- Closes an opening in a pallet truck's back wall, through which the steered wheel and its gear swing. Fingers and hanging cables must stay out.
- Datum: wall's rear face, truck centreline, floor.
- Opening: 146 mm wide, open below, top at 254 mm.
- The gear reaches 5 mm behind the wall at heights of 228 to 245; the tyre reaches 4 mm, up to 210.
- A 50 mm cylinder stands behind, axis 37 mm from the wall, from 42 to 204 high.
- Ribs flank the opening, 68 to 78 mm from the centreline and up to 170 high. The sill's top is at 42.
- A lift plate passes above 206. Its edge is 16 mm from the wall within 40 of the centreline, 8 mm between 53 and 84, and 6 mm beyond 88.
- An 11 mm hose passes through a window in the wall, 30 to 92 mm right of centre, at 172 to 212.
- 200 a year; removable.

Between the tyre at 4 mm and the cylinder's face at 12 mm there is room for thin sheet only. I use 2 mm DC01, laser-cut and bent. Its middle stands off the wall by 9.5 mm, which leaves 4.5 mm to the gear and 0.5 mm to the fixed cylinder.

Four bends bring the sides back to the wall as flanges. The ribs leave no room for screws low down, so all four M4 screws sit above the opening, 76 mm each side of centre. Their two rows are 50 mm apart and steady the long part that hangs below.

Below 180 mm the guard narrows to 66 mm each side and ends 2 mm from the ribs, which close the rest up to 170 mm. Its lower edge is 4 mm above the sill. A notch open to the right edge passes the hose. Alone the guard does not keep fingers out: the notch is 40 mm high, the hose only 11 mm thick, and the gear turns 16 mm above the notch. The truck must not run until a cover of 2 mm sheet steel closes it, bent to follow the guard's rear face. Rubber would give way to a finger.

The cover is a piece of its own, which I ask of the hose's designer. It reaches from 20 to 102 mm right of centre and from 162 to 222 high, and so laps notch and wall window by 10 mm. Only from 66 mm outward must it begin at 172, to pass 2 mm above the rib; there it stands 2 mm off the wall, which is too narrow for a finger. Its two halves meet at a height of 191 round a hole for the hose, 20 mm wide, 17 mm high and centred 60.5 mm right of centre, which leaves a gap of 2 to 4 mm. Four flush countersunk M3 screws hold them once the hose is in. The guard has the tapped holes for these, 32 and 61 mm right of centre at heights of 167 and 217. The cylinder clears the cover by 6 mm, the lift plate by 2 mm. The guard goes on before cylinder, hose and lift plate, and comes off after them. The cover goes on between hose and lift plate.

The model, in FreeCAD:

```python
"""Gear guard."""

import math
import FreeCAD as App
import Part
from FreeCAD import Vector

CLEAR = {3: 3.4, 4: 4.5, 5: 5.5, 6: 6.6, 8: 9, 10: 11}  # clearance holes
HALF_GEAR_GUARD, GEAR_GUARD_T, GEAR_GUARD_Z = [(38, 9.5, 3), (54, 0, 3), (88, 0)], 2, (46, 334)
GEAR_GUARD_WAIST = (66, 180)  # half width between the sill ribs, up to
HOSE_WAY_X, HOSE_WAY_Z = (30, 92), (172, 212)  # cut from gear guard and back wall
GEAR_GUARD_SCREWS = [(x, z) for x in (-76, 76) for z in (272, 322)]
HOSE_COVER_SCREWS = [(x, y, z) for x, y in ((32, 11.5), (61, 2)) for z in (167, 217)]  # M3, on the rear face; they hold the cover that closes the notch round the hose


def polar(radius, angle, centre=(0, 0)):
    return (centre[0] + radius * math.cos(math.radians(angle)), centre[1] + radius * math.sin(math.radians(angle)))


def heading(a, b):
    return math.degrees(math.atan2(b[1] - a[1], b[0] - a[0]))


def mirrored(path):
    """The other half of a symmetric path, in running order."""
    return [(-p[0], *p[1:]) for p in reversed(path)]


def turn_at(path, k):
    """The angle by which a path turns to the left at its corner k."""
    a, b, c = path[k - 1], path[k], path[(k + 1) % len(path)]
    return (heading(b, c) - heading(a, b) + 180) % 360 - 180


def sheet_face(path, t, far=False):
    """A face of sheet that lies to the left of the path; a third number is the inside radius of a bend."""
    out = []
    for k, p in enumerate(path):
        turn = turn_at(path, k) if 0 < k < len(path) - 1 else 0
        way = heading(path[k - 1], p) if k else heading(p, path[1])
        point = polar(t * far / math.cos(math.radians(turn / 2)), way + turn / 2 + 90, p)
        out.append((*point, p[2] + t * ((turn > 0) != far)) if len(p) > 2 else point)
    return out


def rounded_corner(path, k):
    """Start, middle and end of the arc at corner k."""
    p, turn = path[k], turn_at(path, k)
    way, half = heading(path[k - 1], p), math.radians(abs(turn) / 2)
    reach, sag = p[2] * math.tan(half), p[2] * (1 / math.cos(half) - 1)
    return polar(-reach, way, p), polar(sag, way + turn / 2 + math.copysign(90, turn), p), polar(reach, way + turn, p)


def outline(*corners):
    """A polygon; a corner with a third number is rounded to that radius."""
    arcs = [rounded_corner(corners, k) if len(p) > 2 else (p,) for k, p in enumerate(corners)]
    arcs = [[Vector(x, y, 0) for x, y in arc] for arc in arcs]
    edges = []
    for arc, following in zip(arcs, arcs[1:] + arcs[:1]):
        if len(arc) == 3:
            edges.append(Part.Arc(*arc).toShape())
        edges.append(Part.LineSegment(arc[-1], following[0]).toShape())
    return Part.Face(Part.Wire(edges))


def band(path, t):
    """The section of bent sheet."""
    return outline(*sheet_face(path, t), *reversed(sheet_face(path, t, far=True)))


def peg(point, way, diameter, length):
    return Part.makeCylinder(diameter / 2, length, Vector(*point), way)


Y = Vector(0, 1, 0)
SIDES = (-1, 1)  # left and right as seen from the front
GEAR_GUARD_PATH = mirrored(HALF_GEAR_GUARD) + HALF_GEAR_GUARD

(low, high), (half, step) = GEAR_GUARD_Z, GEAR_GUARD_WAIST
guard = band(GEAR_GUARD_PATH, GEAR_GUARD_T).extrude(Vector(0, 0, high - low))
guard.translate(Vector(0, 0, low))

notches = [outline((s * half, 0), (s * 100, 0), (s * 100, step), (s * half, step, 4)) for s in SIDES]
x, (z0, z1) = HOSE_WAY_X[0], HOSE_WAY_Z
notches.append(outline((x, z0, 6), (100, z0), (100, z1), (x, z1, 6)))
for notch in notches:
    notch.rotate(Vector(0, 0, 0), Vector(1, 0, 0), 90)
    notch.translate(Vector(0, -15, 0))
    guard = guard.cut(notch.extrude(Vector(0, 30, 0)))

for x, z in GEAR_GUARD_SCREWS:
    guard = guard.cut(peg((x, 0, z), Y, CLEAR[4], GEAR_GUARD_T))
for x, y, z in HOSE_COVER_SCREWS:  # tapped
    guard = guard.cut(peg((x, y - GEAR_GUARD_T, z), Y, 3, GEAR_GUARD_T))

result = guard.removeSplitter()
Part.show(result)
```
